Two side plates of a small belt drive need a spacer at the rear, which also takes the thrust of the spring that tensions the belt. Datum: the left plate's inner face, at the height of the drive's shafts.
- The plates' inner faces are 52 mm apart. Each has two 6.6 mm holes, 27 and 39 mm up, one above the other.
- Both plates end 7 mm behind these holes.
- An M8 tension rod runs fore and aft, 43.5 mm from the datum and 15 mm up.
- The spring sits round the rod behind this part, on a 24 mm washer, and pushes forward with 675 N. The washer reaches past the right plate's inner face and must not rest on that plate.
- The load is steady; the rod shifts lengthwise when the belt is changed.
- 150 a year.

I saw it from 40 x 15 mm flat bar of 6061-T6, 52 mm long, so its square ends set the plates' distance. It needs only drilling and tapping.

The holes lie on its middle, so its back is 7.5 mm behind them, 0.5 mm proud of the plates' edges. The overhanging washer therefore bears on the tie alone, as long as the tie stays put. Its screws have 0.3 mm of play all round in the plates' holes, enough for it to tilt until the washer touches the plate. So pull it back in the holes and tighten the screws to 9 N m: each then clamps with about 7.5 kN and, at a friction of 0.2, holds 1,500 N, against 1,130 N at most.

The rod passes a 9 mm hole. Each end has two M6 threads, 14 mm deep. On the right they reach past the rod's hole, but they lie above it, with 4.5 mm of metal between.

The spring sits near the right end, which takes 675 x 43.5/52 = 565 N. Because it pushes below both screws, the lower one sees about 565 x 24/12 = 1,130 N, easy for M6. Bending is 4.8 N m on 1,160 mm³ through the hole, about 4 MPa. The height is for the screws, not for strength.

CAD program (CadQuery, mm):

```python
"""Cross tie. The belt's spring bears on its back, at +y.

x = 0 lies 33 mm to the right of the left plate's inner face, y = 0 on the plates' holes, z = 0 at the shafts' height.
"""

import cadquery as cq

CLEAR = {3: 3.4, 4: 4.5, 5: 5.5, 6: 6.6, 8: 9}  # clearance holes, ISO 273
CHEEK_X = {-1: -33, 1: 19}
TIE_V = 25
TIE_T = 15
TIE_H = 40
TIE_SCREW_V = (27, 39)
TIE_THREAD = 14
SLIDE_T = 4
SLIDE_BUSHES = [(-54, -20), (-54, 20), (50, 15)]
SLIDE_X = CHEEK_X[1] - SLIDE_T
EYE_BOLT_HEAD = (18, 9)
SPRING_X, SPRING_V = SLIDE_X - EYE_BOLT_HEAD[1] / 2, SLIDE_BUSHES[-1][1]

tie = cq.Workplane("XY", origin=(CHEEK_X[-1], 0, TIE_V)).box(
    CHEEK_X[1] - CHEEK_X[-1], TIE_T, TIE_H, centered=(False, True, True)
)
for s, x in CHEEK_X.items():
    tie = tie.cut(
        cq.Workplane("YZ", origin=(x, 0, 0))
        .pushPoints([(0, v) for v in TIE_SCREW_V])
        .circle(3)
        .extrude(-s * TIE_THREAD)
    )
tie = tie.cut(
    cq.Workplane("XZ", origin=(SPRING_X, 0, SPRING_V))
    .circle(CLEAR[8] / 2)
    .extrude(TIE_T, both=True)
)

result = tie
```
